In a racing truck's gearbox, this shaft takes the motor's drive from a friction clutch on its outer end and passes it to a parallel shaft 30 mm away. Positions are in mm from the truck's middle, outwards.

- 695 bearings (5 × 13 × 4) at 18–22 and 29–33; inner rings 7.6 mm outside
- Mating gear: module 1, 39 teeth, 6 wide from 22.5, hardened
- Clutch plates from 42.5 to 54.5, with slots 4.05 × 5.05 mm; the inner plate needs a stop at 42.5
- Clutch spring from 54.5 to 65.5, 5.8 mm bore, pressing with 165 N
- Then a 0.8 mm washer and an M4 locknut 5 mm high
- Slip torque 1.2 N m, with shocks, at up to 7,800 rpm
- Gear in grease, clutch dry and outside the gearbox
- 10 a year

A 30 mm centre distance at module 1 needs 60 teeth in all, so this gear has 21. I cut it in one piece with the shaft, which saves a key. Its 18.5 mm root stands well above the shaft, so the hob runs out freely.

The teeth need a hard skin, so the steel is 16MnCr5: turned, flatted and hobbed soft, then case hardened and ground. Hardening stops short of the M4 thread, which would turn brittle.

A 7 mm collar ends at 28.9, leaving 0.1 mm of end play between the bearings and touching only the inner ring. The clutch drives on two flats 4 mm apart. Taken as a 4 mm round bar, they see 16 × 1,200 / (π × 4³) = 95 MPa. The flats start at 42.5, and their ends form the stop for the inner plate. The tip is at 72, just past the locknut.

The part in build123d (millimetres):

```python
"""Top shaft."""

from math import acos, cos, pi, radians, sin, tan
from build123d import *

SPUR_Y = 45.5
SPUR_W = 6
BOX_MODULE = 1
TOP_TEETH = 21
BOX_GEAR_Y = 22.5
BOX_GEAR_W = 6
BACKLASH = 0.06
GEAR_ROOM_Y = 22
COVER_Y = 29
SLIPPER_Y = 42.5
SLIPPER_T = 2
TOP_END_Y = 72
FRICTION_T = 2
FRICTION_SUNK = 1
SLIPPER_END_Y = SPUR_Y + SPUR_W - FRICTION_SUNK + FRICTION_T + SLIPPER_T
SHAFT_D = 5
SHAFT_FLAT = 2
END_PLAY = 0.1
B695 = (5, 7.6, 13, 4)
Z = Vector(0, 0, 1)
CUT = Mode.SUBTRACT


def section(*corners):
    """The half section of a round piece from its corners (diameter, z); a third number chamfers that corner."""
    points, flat = [], [Vector(c[0] / 2, c[1]) for c in corners]
    for k, corner in enumerate(corners):
        sides = (flat[k - 1], flat[(k + 1) % len(flat)])
        points += [flat[k] + (side - flat[k]).normalized() * corner[2] for side in sides] if len(corner) > 2 else [flat[k]]
    with BuildSketch(Plane.XZ) as sketch:
        with BuildLine():
            Polyline(*points, close=True)
        make_face()
    return sketch.sketch


def cut_box(xs, ys, zs):
    with Locations((sum(xs) / 2, sum(ys) / 2, sum(zs) / 2)):
        Box(*(abs(b - a) for a, b in (xs, ys, zs)), mode=CUT)


def half_tooth(module, teeth, r, shift=0, play=BACKLASH):
    """Half the angle that a 20 degree involute tooth fills at radius r."""
    involute, pressure = lambda a: tan(a) - a, radians(20)
    base = module * teeth / 2 * cos(pressure)
    return (pi / 2 + 2 * shift * tan(pressure) - play / module) / teeth + involute(pressure) - involute(acos(min(base / r, 1)))


def spur_outline(module, teeth, z):
    """A spur gear at height z, with a tooth on +x."""
    pitch = module * teeth / 2
    root, tip = pitch - 1.25 * module, pitch + module
    low = max(pitch * cos(radians(20)), root + 0.3 * module)
    radii = (low, (low + tip) / 2, tip)
    foot = half_tooth(module, teeth, low) + 0.2 * module / root
    with BuildSketch(Plane.XY.offset(z)) as sketch:
        with BuildLine():
            for k in range(teeth):
                on = lambda r, a: (r * cos(a + 2 * pi * k / teeth), r * sin(a + 2 * pi * k / teeth))
                rise, fall = ([on(r, side * half_tooth(module, teeth, r)) for r in radii] for side in (-1, 1))
                ThreePointArc(*rise)
                ThreePointArc(rise[-1], on(tip, 0), fall[-1])
                ThreePointArc(*fall)
                Line(on(root, -foot), rise[0])
                Polyline(fall[0], on(root, foot), on(root, 2 * pi / teeth - foot))
        make_face()
    return sketch.sketch


FLATS_END = SLIPPER_END_Y + 1
GEAR_COLLAR = [(7, GEAR_ROOM_Y), (7, COVER_Y - END_PLAY), (SHAFT_D, COVER_Y - END_PLAY)]

start = GEAR_ROOM_Y - B695[3]
with BuildPart() as shaft:
    revolve(section((0, start), (SHAFT_D, start, 0.3), (SHAFT_D, GEAR_ROOM_Y), *GEAR_COLLAR, (SHAFT_D, FLATS_END, 0.3), (4, FLATS_END), (4, TOP_END_Y, 0.5), (0, TOP_END_Y)))
    extrude(spur_outline(BOX_MODULE, TOP_TEETH, BOX_GEAR_Y), BOX_GEAR_W, dir=Z)
    for side in (-1, 1):
        cut_box((side * SHAFT_FLAT, side * 3), (-3, 3), (SLIPPER_Y, FLATS_END))

result = shaft.part
```
